This body holds the two 6.48 mm spools that regulate a variable pump, at 250 bar and 315 peak. On the pump's pad, measured rearward from the pressure hole, lie the control hole at 10, the case return at 30, and M6 threads at -7.5 and 28, 17 to each side. Each spool, from its front end, has pressure ahead of its first land, a switched port at 24 and a return port at 34, and moves 2 mm. An M10 x 1 plug, 8 long, stops it in front. Behind are spring seats of 19.6 and 9 mm, and caps threaded M24 x 1 and M14 x 1, 30.6 and 20.8 mm over their corners. The control oil must drain through both spools in series. A load signal enters the lighter spring's room by an M10 x 1 port, and an M5 orifice screw goes into the control passage. Yearly need: 8,000.

Everything inside is a straight hole, so I cast the body solid in GJL-300, machine it from six sides and hone the two 6.5 mm spool bores. Iron holds a honed bore well against a hard spool.

The caps set the spacing. Half of each one's corners adds up to 25.7 mm, so the bores lie 26 mm apart, one above the other. The upper spool stands 10 mm further back. The lower one's return port then lines up with the upper one's switched port, and a single drilling at 20 mm joins them. The pad closes its mouth.

The 4 mm passages all rise from the mounting face, each with a seat for an O-ring. They run on past the bores, so that the oil presses on a spool from both sides and doesn't push it against the wall. A step in an 8 mm counterbore stops each spool after 2 mm. A 0.8 mm hole behind the signal port damps the upper spool.

The part in build123d (millimetres):

```python
"""Valve body. x runs rearward, with the pressure hole ("feed") at 106; z rises from the mounting face."""

import math
from collections import namedtuple
from functools import cache
from build123d import *

def tan(degrees):
    return math.tan(math.radians(degrees))


X, Y, Z = Vector(1, 0, 0), Vector(0, 1, 0), Vector(0, 0, 1)
ON_BASE = (Align.CENTER, Align.CENTER, Align.MIN)
DRAFT, STOCK = 1.5, 2.5
DRILL_POINT = 0.3  # height of a 118 degree point, in diameters
Drilling = namedtuple("Drilling", "at along d depth tap pitch thread seat sink", defaults=(0, 0, 0, None, 0))
Plug = namedtuple("Plug", "d pitch length collar height key socket")
SMALL_PLUG = Plug(10, 1, 8, 14, 3, 5, 5)
Screw = namedtuple("Screw", "d pitch length head key")
VALVE_SCREW = Screw(6, 1, 30, 10, 5)
ORIFICE = Screw(5, 0.8, 5, 5, 2.5)  # a drilled set screw, set with thread locker
SIGNAL_ORIFICE_D = 0.8
SQUEEZE = 0.8  # an O-ring's groove is this many cords deep
PORT_RING = (5, 1.5)
PLUG_RING = (9, 1.5)
VALVE_END_X = 176
VALVE_FOOT = (90, 143, 23, 20)
TOWER_R = 11.5
TOWER_X = 97
BELLY = (17, 143)
VALVE_SCREWS = [(x, y) for x in (98.5, 134) for y in (-17, 17)]
VALVE_SEAT_Z, SIGNAL_AT, SIGNAL_BOSS_D = 19.5, Vector(156, -19, 37.5), 22
PASSAGE_D, PASSAGE_X = 4, dict(feed=106, control=116, link=126, case=136)
SPOOL_BORE_D = 6.5
SPOOL_STROKE = 2
SPOOL_HEAD = (7.5, 3)
SPOOL_BORE_L = 57
SPOOL_STOP = (8, SMALL_PLUG.length + SPOOL_HEAD[1] + SPOOL_STROKE)  # the step that the spool's head meets
CAP_PITCH = 1
CAP_THREAD_L = 12
Coil = namedtuple("Coil", "wire od coils free fitted")
Stage = namedtuple("Stage", "z face nose thread hexagon corners cap_l cap_wall bore chamber flange coil inner screw turns cap_ring follower_ring back_up")
LIMITER = Stage(16, 84, 28, 24, 28.575, 30.6, 35, 9, 19, 20, 19.6, Coil(3.7, 18.5, 6, 48.3, 43), Coil(2.1, 10.5, 10, 48.3, 43),
                20, (-1.2, 4), (23, 2), (15.5, 2), 0)
SENSOR = Stage(42, 94, 22, 14, 19.05, 20.8, 29, 13, 8.5, 10, 9, Coil(1.5, 8, 10, 28, 25.5), None, 30, (-2, 1.5), (13, 1.5), (6, 1.5), 1)


def facing(at, way):
    return Plane(origin=at, z_dir=way)


def half_section(outline):
    """The face inside corners (r, z) in the XZ plane; an arc leads to a corner (r, z, radius)."""
    with BuildSketch(Plane.XZ) as sketch:
        with BuildLine():
            for a, b in zip(outline, outline[1:] + outline[:1]):
                RadiusArc(a[:2], b[:2], b[2]) if len(b) > 2 else Line(a[:2], b)
        make_face()
    return sketch.sketch


def drilled(hole):
    """The room that a drilling takes."""
    steps = [hole.seat] * bool(hole.seat) + [(hole.tap, hole.thread)] * bool(hole.tap) + [(hole.d, hole.depth)]
    tops = [-1] + [depth for _, depth in steps]
    outline = [corner for (d, depth), top in zip(steps, tops) for corner in ((d / 2, top), (d / 2, depth))]
    if hole.sink:
        outline[:1] = [(hole.sink / 2 + 1, -1), (hole.tap / 2, (hole.sink - hole.tap) / 2)]
    section = half_section([(0, -1), *outline, (0, hole.depth + DRILL_POINT * hole.d)])
    return facing(hole.at, hole.along) * Solid.revolve(section.face(), 360, Axis.Z)


def tapped(at, along, d, pitch, thread, seat=None, sink=0):
    return Drilling(Vector(at), along, round(d - pitch + 0.01, 1), thread + 2 * pitch, d, pitch, thread, seat, sink)


def ring_seat(ring):
    return ring[0] + 2 * ring[1], SQUEEZE * ring[1]


def plug_port(at, along):
    return tapped(at, along, SMALL_PLUG.d, SMALL_PLUG.pitch, SMALL_PLUG.length + 1.5 * SMALL_PLUG.pitch, ring_seat(PLUG_RING))


def drafted_slab(x0, x1, draft=DRAFT):
    """All between two planes across x, which lean together above and below z = 0."""
    lean = 120 * tan(draft)
    with BuildPart() as slab:
        with BuildSketch(Plane.XZ):
            Polygon((x0, 0), (x0 + lean, -120), (x1 - lean, -120), (x1, 0), (x1 - lean, 120), (x0 + lean, 120), align=None)
        extrude(amount=120, both=True)
    return slab.part


def blend(part, feature, radius, where=lambda edge: True):
    """Adds a feature to the part in hand, with a fillet where the two meet."""
    before = part.part
    add(feature)
    fillet(new_edges(before, feature, combined=part.part).filter_by(where), radius)


SIGNAL_PORTS = [plug_port(SIGNAL_AT, Y), tapped(SIGNAL_AT - 2 * SIGNAL_AT.Y * Y, -Y, SMALL_PLUG.d, SMALL_PLUG.pitch, SMALL_PLUG.length + 0.5)]


def chamber_x(stage):
    return stage.face + SPOOL_BORE_L


def valve_foot():
    x0, x1, wide, high = VALVE_FOOT
    with BuildPart() as foot:
        with BuildSketch(Plane.XZ):
            with Locations((x0 - 0.5, -STOCK)):
                Rectangle(x1 - x0 + 1, high + STOCK + 0.8, align=Align.MIN)
        extrude(amount=wide, both=True, taper=DRAFT)
        fillet(foot.edges().filter_by(lambda e: abs(e.center().Y) > wide - 1 and abs(e.center().Z - high / 2) < 3), 7.5)
        for side in (-1, 1):  # a waist between the screws
            with BuildSketch(Plane.XY.offset(-2 * STOCK)):
                with Locations(((x0 + x1) / 2, side * (wide + 4))):
                    SlotOverall(x1 - x0 - 24, 14)
            extrude(amount=2 * high, mode=Mode.SUBTRACT)
    return foot.part


@cache
def valve_casting():
    """The compensator's body as cast, with stock on the faces that are machined."""
    end = VALVE_END_X + 2
    with BuildPart() as body:
        with BuildSketch(Plane.YZ.offset(TOWER_X)):
            with Locations((0, (LIMITER.z + SENSOR.z) / 2)):
                SlotCenterToCenter(SENSOR.z - LIMITER.z, 2 * TOWER_R, rotation=90)
        extrude(amount=end - TOWER_X)
        fillet(body.faces().sort_by(Axis.X)[0].edges(), 4)
        add(Rot(90, 0, 0) * drafted_slab(TOWER_X + 0.02, 2 * end), mode=Mode.INTERSECT)
        for port in SIGNAL_PORTS:
            with Locations(facing(port.at, port.along).offset(-2)):
                boss = Cone(SIGNAL_BOSS_D / 2 - 2, SIGNAL_BOSS_D / 2 + 1, 16, align=ON_BASE, mode=Mode.PRIVATE)
            blend(body, boss, 2)
        belly = half_section([(0, BELLY[1] - 8), (TOWER_R - 1, BELLY[1] - 8), (BELLY[0], BELLY[1] + 4), (BELLY[0], end), (0, end)]).face()
        revolve(facing(LIMITER.z * Z, X) * belly, Axis(LIMITER.z * Z, X))
        blend(body, valve_foot(), 2)
        for stage in (LIMITER, SENSOR):
            with Locations(facing((stage.face - 2, 0, stage.z), X)):
                nose = Cone(SMALL_PLUG.collar / 2 + 0.5, stage.nose / 2, TOWER_X + 4 - stage.face + 2, align=ON_BASE, mode=Mode.PRIVATE)
            add(nose & Rot(90, 0, 0) * drafted_slab(stage.face - 1.9, end))
        add(Rot(90, 0, 0) * drafted_slab(0, end - 0.05), mode=Mode.INTERSECT)
    return body.part


ORIFICE_PORT = tapped((PASSAGE_X["control"], 0, 0), Z, ORIFICE.d, ORIFICE.pitch, ORIFICE.length + 3.5)
VALVE_HOLES = {
    "screws": [Drilling(Vector(x, y, 0), Z, VALVE_SCREW.d + 0.6, VALVE_FOOT[3] + 2) for x, y in VALVE_SCREWS],
    # Each passage goes on past the bore, so that its oil presses on the spool from both sides
    "passages": [Drilling(Vector(x, 0, 0), Z, PASSAGE_D, (LIMITER if name == "control" else SENSOR).z + PASSAGE_D, seat=ring_seat(PORT_RING))
                 for name, x in PASSAGE_X.items()],
    "pilots": [Drilling(Vector(x, 0, 0), Z, ORIFICE_PORT.d, ORIFICE_PORT.depth) for name, x in PASSAGE_X.items() if name != "control"],
    "orifice": [ORIFICE_PORT],
    "plugs": [plug_port((stage.face, 0, stage.z), X) for stage in (LIMITER, SENSOR)],
    "spools": [Drilling(Vector(stage.face, 0, stage.z), X, SPOOL_BORE_D, SPOOL_BORE_L + 1) for stage in (LIMITER, SENSOR)],
    "caps": [tapped((VALVE_END_X, 0, stage.z), -X, stage.thread, CAP_PITCH, CAP_THREAD_L + 2, ring_seat(stage.cap_ring)) for stage in (LIMITER, SENSOR)],
    "signal": SIGNAL_PORTS,
    "gauge way": [Drilling(SIGNAL_AT, Y, PASSAGE_D, -SIGNAL_AT.Y)],
    "signal orifice": [Drilling(SIGNAL_PORTS[1].at - (SIGNAL_PORTS[1].depth + 2) * Y, -Y, SIGNAL_ORIFICE_D, 5)],
}

with BuildPart() as body:
    add(valve_casting())
    split(bisect_by=Plane.XY)
    split(bisect_by=Plane.YZ.offset(VALVE_END_X), keep=Keep.BOTTOM)
    with Locations(*[facing(port.at, -port.along) for port in SIGNAL_PORTS + VALVE_HOLES["plugs"]]):
        Cylinder(SIGNAL_BOSS_D / 2, 3, align=ON_BASE, mode=Mode.SUBTRACT)
    with Locations(*[(x, y, VALVE_SEAT_Z) for x, y in VALVE_SCREWS]):
        Cylinder(VALVE_SCREW.head / 2 + 0.25, 30, align=ON_BASE, mode=Mode.SUBTRACT)
    for stage in (LIMITER, SENSOR):
        with Locations(facing((chamber_x(stage), 0, stage.z), X)):
            Cylinder(stage.chamber / 2, 40, align=ON_BASE, mode=Mode.SUBTRACT)
        with Locations(facing((stage.face, 0, stage.z), X)):
            Cylinder(SPOOL_STOP[0] / 2, SPOOL_STOP[1], align=ON_BASE, mode=Mode.SUBTRACT)
    add([drilled(hole) for holes in VALVE_HOLES.values() for hole in holes], mode=Mode.SUBTRACT)

result = body.part
```
